In an arc spray gun, one motor shaft pushes two wires with a steel roller at each end. The wires are the arc's two poles, with 40 V between them, and each roller takes the voltage of its wire. The hub joins roller to shaft and must keep them apart electrically.

Measured inward from the shaft's end, the roller occupies 9.5 to 16.5 mm. It is 36 mm in diameter, with a 16 mm bore and three 3.4 mm holes on a 25 mm circle. The shaft is 10 mm thick, with a 3 mm key from 1 to 15 mm that stands 1.1 mm proud.

The wire is pressed on the roller with 240 N. Each hub passes up to 2.5 N m. Rollers wear and are changed on site. We need two per gun, 400 a year.

The hub has to insulate, run true and drive, so I turn it from acetal, which does all three in one piece.

A 15.9 mm spigot, 7 mm long, centres the roller and leaves 3 mm of plastic round the shaft. Even at the keyway's corners 1.4 mm remain, ample for 40 V. Behind it a 32 mm collar, 9.5 mm thick, ends flush with the shaft. It stays smaller than the roller, so it keeps clear of the wire's line.

Three M3 threads through the collar hold the roller on its inner side. An M4 set screw fixes the hub along the shaft; once it is loosened, hub and roller slide off together, and a new roller is screwed on. That screw touches the shaft and the M3 screws touch the live roller, so it sits midway between two of them, with about 7 mm of acetal on each side.

On the key, 2.5 N m is 500 N over 14 × 1.1 mm, or 32 MPa, which acetal stands.

The model, in build123d:

```python
"""Roller hub. z = 0 is its inner end, 16.5 from the shaft's end, and z points outward."""

import math
from collections import namedtuple
from build123d import *

CUT = Mode.SUBTRACT


def up(z, x=0, y=0):
    return Plane((x, y, z), (1, 0, 0), (0, 0, 1))


def left(y, x=0, z=0):
    return Plane((x, y, z), (1, 0, 0), (0, 1, 0))


def polar(r, angle):
    return r * math.cos(math.radians(angle)), r * math.sin(math.radians(angle))


def circle_of(count, d, start=0.0):
    return [polar(d / 2, start + 360 * k / count) for k in range(count)]


def outline(points):
    """A face through points (x, y) or (x, y, corner radius)."""
    spots, runs = [Vector(p[0], p[1]) for p in points], []
    for k, p in enumerate(points):
        here = spots[k]
        if len(p) < 3 or not p[2]:
            runs.append([here])
            continue
        a, b = (spots[k - 1] - here).normalized(), (spots[(k + 1) % len(spots)] - here).normalized()
        half = math.radians(a.get_angle(b)) / 2
        leg = p[2] / math.tan(half)
        runs.append([here + a * leg, here + (a + b).normalized() * (p[2] / math.sin(half) - p[2]), here + b * leg])
    edges = []
    for run, following in zip(runs, runs[1:] + runs[:1]):
        if len(run) == 3:
            edges.append(Edge.make_three_point_arc(*run))
        if (run[-1] - following[0]).length > 1e-6:
            edges.append(Edge.make_line(run[-1], following[0]))
    face = Face(Wire(edges))
    return face if face.normal_at().Z > 0 else -face


def prism(sketch, plane, height, draft=0.0, edge=0.0):
    """The sketch raised from the plane (sunk, if height is negative), with draft and a rounded far edge."""
    face, way = plane * sketch, plane.z_dir * height
    if draft:
        solid = Solid.extrude_taper(face if height > 0 else -face, way, draft)
    else:
        solid = Solid.extrude(face, way)
    if edge:
        solid = solid.fillet(edge, solid.faces().sort_by(Axis(plane.origin, way))[-1].edges())
    return solid


def pad(sketch, plane, height, draft=0.0, edge=0.0, mode=Mode.ADD):
    if draft or edge:
        add(prism(sketch, plane, height, draft, edge), mode=mode)
    else:
        extrude(plane * sketch, height, dir=plane.z_dir, mode=mode)


def half_section(profile, plane):
    """The profile (diameter, height[, corner radius]) drawn beside the plane's normal."""
    return Plane(plane.origin, plane.x_dir, -plane.y_dir) * outline([(p[0] / 2, *p[1:]) for p in profile])


def turned(profile, plane=Plane.XY, mode=Mode.ADD):
    revolve(half_section(profile, plane), Axis(plane.origin, plane.z_dir), mode=mode)


def round_body(profile, plane=Plane.XY):
    return Solid.revolve(half_section(profile, plane), 360, Axis(plane.origin, plane.z_dir))


def ring(outside, inside, z0, z1):
    return [(inside, z0), (outside, z0), (outside, z1), (inside, z1)]


def block(x0, x1, y0, y1, z0, z1):
    return Solid.make_box(x1 - x0, y1 - y0, z1 - z0, up(z0, x0, y0))


def one(builder):
    """The finished piece, as a single solid."""
    (solid,) = builder.part.solids()
    return solid


PITCH = {3: 0.5, 4: 0.7, 5: 0.8, 6: 1.0, 8: 1.25, 10: 1.5, 12: 1.75, 14: 2.0, 16: 2.0, 20: 2.5, 30: 1.5, 36: 1.5}     # M30 and M36 are fine threads
TAP_DRILL = {3: 2.5, 4: 3.3, 5: 4.2, 6: 5.0, 8: 6.8, 10: 8.5, 12: 10.2, 14: 12.0, 16: 14.0, 20: 17.5, 30: 28.5, 36: 34.5}
POINT = 0.5 / math.tan(math.radians(70))    # height of a 140 degree drill point, in diameters
JIG_POINT = 0.5 / math.tan(math.radians(59))
STOCK = 3                                   # machining stock on castings
Holes = namedtuple("Holes", "plane spots d depth thread length sink over reamed point", defaults=(0, 0, 0, 0, False, POINT))
Seat = namedtuple("Seat", "plane d depth cored over lead", defaults=(0, 0, 0, 0))
Flat = namedtuple("Flat", "plane sketch over walls", defaults=(STOCK, False))
Spigot = namedtuple("Spigot", "plane d height outside lead", defaults=(0.6,))


def tapped_through(plane, spots, size, wall):
    return Holes(plane, spots, TAP_DRILL[size], wall + 4 * PITCH[size], size, wall + 2.2 * PITCH[size])


def pilot_drill(h):
    return round(h.d - (0.5 if h.d > 13 else 0.2), 1) if h.reamed else h.d


def drill_profile(h):
    drill = pilot_drill(h)
    depth = h.depth + 2 * h.reamed
    steps = [(h.sink, h.over + 1), (h.sink, 0)] if h.sink else []
    top = 0 if h.sink else h.over
    if not drill:
        return [(0, steps[0][1]), *steps, (0, 0)]
    if h.thread:
        steps += [(h.thread, top), (h.thread, -h.length), (drill, -h.length)]
    elif h.reamed:
        end = depth - 0.1 if h.point == JIG_POINT else h.depth      # in the jig the reamer follows the drill down
        steps += [(h.d, top), (h.d, -end), (drill, -end)]
    else:
        steps += [(drill, top)]
    return [(0, steps[0][1]), *steps, (drill, -depth), (0, -depth - h.point * drill)]


def machine(*features):
    """Cuts faces, seats and holes, in the order given."""
    for f in features:
        if isinstance(f, Holes):
            tool = round_body(drill_profile(f))
            add([f.plane.location * Pos(*spot) * tool for spot in f.spots], mode=CUT)
        elif isinstance(f, Seat):
            mouth = [(f.d + 2 * f.lead, f.over), (f.d + 2 * f.lead, 0), (f.d, -f.lead)] if f.lead else [(f.d, f.over)]
            turned([(0, f.over), *mouth, (f.d, -f.depth), (0, -f.depth)], f.plane, CUT)
        elif isinstance(f, Flat):
            pad(f.sketch, f.plane, f.over + 0.5, mode=CUT)
        elif isinstance(f, Spigot):
            turned([(f.d, 0), (f.outside, 0), (f.outside, f.height + 1), (f.d - 2 * f.lead, f.height + 1), (f.d - 2 * f.lead, f.height), (f.d, f.height - f.lead)], f.plane, CUT)
        else:
            turned(ring(f.d, 0, 0, BACK_CUTTER), f.plane, CUT)


BACK_CUTTER = 5     # width of the back-facing cutter
KEYS = {10: (3, 1.4), 14: (5, 2.3), 19: (6, 2.8), 22: (6, 2.8), 32: (10, 3.3), 35: (10, 3.3), 45: (8, 2.4)}    # DIN 6885: shaft, key width, depth in the hub; 45 is hollow and takes a low key


def keyway(shaft, z0, z1):
    width, depth = KEYS[shaft]
    add(block(0, shaft / 2 + depth, -width / 2, width / 2, z0, z1), mode=CUT)


def set_screw_hole(hub, bore, z, size):
    return tapped_through(left(hub / 2, 0, z), [(0, 0)], size, (hub - bore) / 2)


def bored(d, z0, z1, lead=0.6):
    """The inside of a turned profile, from z1 back to z0, with a lead-in at each mouth."""
    return [(d + 2 * lead, z1), (d, z1 - lead), (d, z0 + lead), (d + 2 * lead, z0)]


ROLLER_WIDE, ROLLER_SEAT, ROLLER_HUB, ROLLER_SPOTS = 7, 16, (32, 16.5), circle_of(3, 25, 30)
ROLLER_HUB_PROFILE = [(ROLLER_SEAT - 1, 0), (ROLLER_SEAT - 0.1, 0.5), (ROLLER_SEAT - 0.1, ROLLER_WIDE), (ROLLER_HUB[0], ROLLER_WIDE), ROLLER_HUB, *bored(10, 0, ROLLER_HUB[1], 0.4)]
ROLLER_HUB_HOLES = [set_screw_hole(ROLLER_HUB[0], 10, 12, 4), tapped_through(up(ROLLER_HUB[1]), ROLLER_SPOTS, 3, ROLLER_HUB[1] - ROLLER_WIDE)]

with BuildPart() as p:
    turned(ROLLER_HUB_PROFILE)
    machine(*ROLLER_HUB_HOLES)
    keyway(10, -1, ROLLER_HUB[1] + 1)

result = one(p)
```
